Design the outer link of a wafer robot's arm, 190 mm between elbow and wrist axes. Two per robot, 400 a year. Heights are from its underside.

- Elbow: it sits on a shaft with a 40 mm pilot, six M4 screws on a 31 mm circle and a 3 mm dowel. Above stands a fixed 25-tooth pulley, from 11.5 to 24.5, on a hollow 17 mm post that comes up through the shaft.
- Wrist: crossed roller bearing 40 x 65 x 10, seated at 29, with a clamp ring on six M3 screws (74 mm circle). A 50-tooth pulley, about 83 mm across its flange, hangs below it at the same height as the first.
- Belt: 12 mm wide, from 12 to 24, with two 40 mm idlers 54 mm from the elbow and 27 mm to each side. They are set from above and seat at 10.
- Covers 3 mm thick close the openings.
- Leads: a 4 mm vacuum tube and a 3.5 mm cable come up through the post and run to the wrist's shaft. Two clips with M4 studs hold them on the mid-line, one on the floor 86 mm from the elbow, one under the roof at 133 mm.
- Zero: with the elbow at its zero, a 5 mm gauge pin goes down through this link into the inner link below it, 47.5 mm from the elbow's axis and 120° from the line to the wrist. The robot's two arms are mirror images, so the pin's hole is needed on both sides.
- The hand starts at 43. The other arm's wrist passes 110 mm away.

Load: 2 kg, 340 mm beyond the wrist, plus a 2 kg hand about 50 mm beyond it. Dust must stay inside.

The elbow's pulley is fitted from above and the wrist's from below, so the link has two pockets that open opposite ways. They overlap between 92 and 120 mm from the elbow, and there the belt passes from one to the other. I mill it from 6061; at 400 a year two set-ups cost less than casting tools.

The body is 106 mm wide, 4 mm clear of its neighbour, and 38 mm high. In the overlap only the two side walls are left, each 10.5 mm wide and 32 mm high between the covers' rebates. The moment there is about 19.6 N x 0.44 m + 19.6 N x 0.15 m = 11.6 N m. With a modulus of 3,580 mm³ that is 3 MPa, and about 4 MPa where the cover's screw holes thin the walls, so this open section is strong enough.

The floor is 6 mm thick round the elbow, 4.5 mm at its screws inside the pilot, and 10 mm under the idlers. The idlers need 44 mm bays, which thin the wall beside them to about 4 mm. The bearing seat is 9 mm deep, so the ring can clamp the 10 mm bearing.

The part in CadQuery (millimetres):

```python
"""Forearm."""

import math
import cadquery as cq

LINK = 190
POSE = 60  # at its zero the elbow is bent by twice this angle
ZERO_D = 5.02
ELBOW_ZERO_R = 47.5
PITCH = {2: 0.4, 2.5: 0.45, 3: 0.5, 4: 0.7, 5: 0.8, 6: 1, 8: 1.25}
CLEAR = {2: 2.4, 2.5: 2.9, 3: 3.4, 4: 4.5, 5: 5.5, 6: 6.6}
PLAY = 0.03  # added to the pilot's bore
TIGHT = 0.02  # added to the dowel's hole, which slips over it
LEAD = 0.5  # lead-in chamfer
LINK_R = 53
LINK_H = 38
LINK_EDGE = 1.5
ROOM_R = 42.5
ROOM_END = 120
ROOF_Z = 26
FORE_FLOOR = 6
IDLER_FLOOR = 10
FORE_WELL = 92
COVER_END = 130
COVER_T = 3
ROLLER_D = 40  # bore
ROLLER_OD = 65  # outer diameter
ROLLER_Z = 29  # the crossed roller bearing's seat
RETAINER_IN = 58
RETAINER_PCD = 74
RETAINER_ANGLE = 20
SHAFT_BORE = 20
SHAFT_PCD = 31
PIN_ANGLE = 30
PILOT_H = 1.5
FORE_BELT = {"idlers": [(136, -27.15), (136, 27.15)]}
IDLER_ROOM = 44
IDLER_THROW = 1.5
FORE_CLIPS = (86, 133)
UP = 1
DOWN = -1


def polar(r, angle):
    return r * math.cos(math.radians(angle)), r * math.sin(math.radians(angle))


def bolt_circle(pcd, count, start=0):
    return [polar(pcd / 2, start + 360 * k / count) for k in range(count)]


def moved(spots, to, angle=0):
    c, s = polar(1, angle)
    return [(to[0] + c * x - s * y, to[1] + s * x + c * y) for x, y in spots]


def drill(body, z, spots, d, depth, out=UP):
    """Holes from a level face at z; out is the way out of the metal."""
    holes = (
        cq.Workplane("XY", origin=(0, 0, z + 0.3 * out))
        .pushPoints(spots)
        .circle(d / 2)
        .extrude(-out * (depth + 0.3))
    )
    return body.cut(holes)


def tap(body, z, spots, m, depth, out=UP):
    """A blind thread, its core hole two pitches deeper."""
    body = drill(body, z, spots, m, depth, out)
    return drill(body, z, spots, round(m - PITCH[m], 1), depth + 2 * PITCH[m], out)


def seat(body, z, spot, d, depth, out=UP):
    """A bore that fits, with its lead-in."""
    lead_in = cq.Solid.makeCone(
        d / 2 + LEAD, d / 2, LEAD, pnt=cq.Vector(*spot, z), dir=cq.Vector(0, 0, -out)
    )
    return drill(body, z, [spot], d, depth, out).cut(cq.Workplane(obj=lead_in))


def rebate(z0):
    """Room for a cover, from beyond the round end to the cover's square end."""
    length = 2 * LINK_R + COVER_END + 0.2
    return (
        cq.Workplane("XY")
        .box(length, 4 * LINK_R, COVER_T, centered=(False, True, False))
        .translate((-2 * LINK_R, 0, z0))
    )


def d_shape(r, end, corner, z0, z1):
    """Round about the origin, square at x = end."""
    return (
        cq.Workplane("XY", origin=(0, 0, z0))
        .moveTo(0, -r)
        .lineTo(end - corner, -r)
        .tangentArcPoint((end, corner - r), relative=False)
        .lineTo(end, r - corner)
        .tangentArcPoint((end - corner, r), relative=False)
        .lineTo(0, r)
        .threePointArc((-r, 0), (0, -r))
        .close()
        .extrude(z1 - z0)
    )


SHAFT_SPOTS, SHAFT_PIN = bolt_circle(SHAFT_PCD, 6), polar(SHAFT_PCD / 2, PIN_ANGLE)
RETAINER_SPOTS = bolt_circle(RETAINER_PCD, 6, RETAINER_ANGLE)
ELBOW_ZEROS = [polar(ELBOW_ZERO_R, s * 2 * POSE) for s in (-1, 1)]  # for the gauge pin: one hole serves one arm, the other its mirror image
COVER_SPOTS = [(-46.5, 0)] + [(x, y) for x in (16, COVER_END - 24) for y in (-46.5, 46.5)]


def from_far_end(shape):
    """The underside of a link is its upper side turned end for end."""
    return shape.rotate((LINK / 2, 0, 0), (LINK / 2, 0, 1), 180)


def link_body():
    """Outline, cover rebates and the crossed roller bearing's seat."""
    body = (
        cq.Workplane("XY")
        .center(LINK / 2, 0)
        .slot2D(LINK + 2 * LINK_R, 2 * LINK_R)
        .extrude(LINK_H)
        .faces(">Z")
        .edges()
        .chamfer(LINK_EDGE)
    )
    body = body.cut(rebate(LINK_H - COVER_T)).cut(from_far_end(rebate(0)))
    body = tap(body, LINK_H - COVER_T, COVER_SPOTS, 3, 7)
    body = tap(body, COVER_T, moved(COVER_SPOTS, (LINK, 0), 180), 3, 7, DOWN)
    body = seat(body, LINK_H, (LINK, 0), ROLLER_OD, LINK_H - ROLLER_Z)
    body = drill(body, LINK_H, [(LINK, 0)], RETAINER_IN, LINK_H - ROOF_Z)
    return tap(body, LINK_H, moved(RETAINER_SPOTS, (LINK, 0)), 3, 7.5)


def belt_room(body, floor, idlers):
    """The pocket under a link's upper cover, with a bay for each idler."""
    body = body.cut(d_shape(ROOM_R, ROOM_END, 11, floor, LINK_H))
    return drill(body, LINK_H, idlers, IDLER_ROOM, LINK_H - floor)


def shaft_flange(body, floor):
    """Where the elbow's shaft meets the underside, its screws put in from above: pilot, way for the pulley's hollow post, bolt circle and dowel hole."""
    body = seat(body, 0, (0, 0), ROLLER_D + PLAY, PILOT_H, DOWN)
    body = drill(body, floor, [(0, 0)], SHAFT_BORE, floor)
    body = drill(body, floor, SHAFT_SPOTS, CLEAR[4], floor)
    return drill(body, floor, [SHAFT_PIN], 3 + TIGHT, floor)


p = link_body()
p = belt_room(p, IDLER_FLOOR, moved(FORE_BELT["idlers"], (LINK, 0), 180))
p = p.cut(d_shape(ROOM_R, 42, 11, FORE_FLOOR, LINK_H))
p = p.cut(from_far_end(d_shape(ROOM_R, LINK - FORE_WELL, 11, 0, ROOF_Z)))
p = shaft_flange(p, FORE_FLOOR)
p = drill(p, LINK_H - COVER_T, ELBOW_ZEROS, ZERO_D, LINK_H - COVER_T)  # under the cover
p = drill(p, IDLER_FLOOR, moved(FORE_BELT["idlers"], (LINK - IDLER_THROW, 0), 180), 5, IDLER_FLOOR)
p = drill(p, IDLER_FLOOR, [(FORE_CLIPS[0], 0)], 4, IDLER_FLOOR)
p = tap(p, ROOF_Z, [(FORE_CLIPS[1], 0)], 4, 6, DOWN)

result = p
```
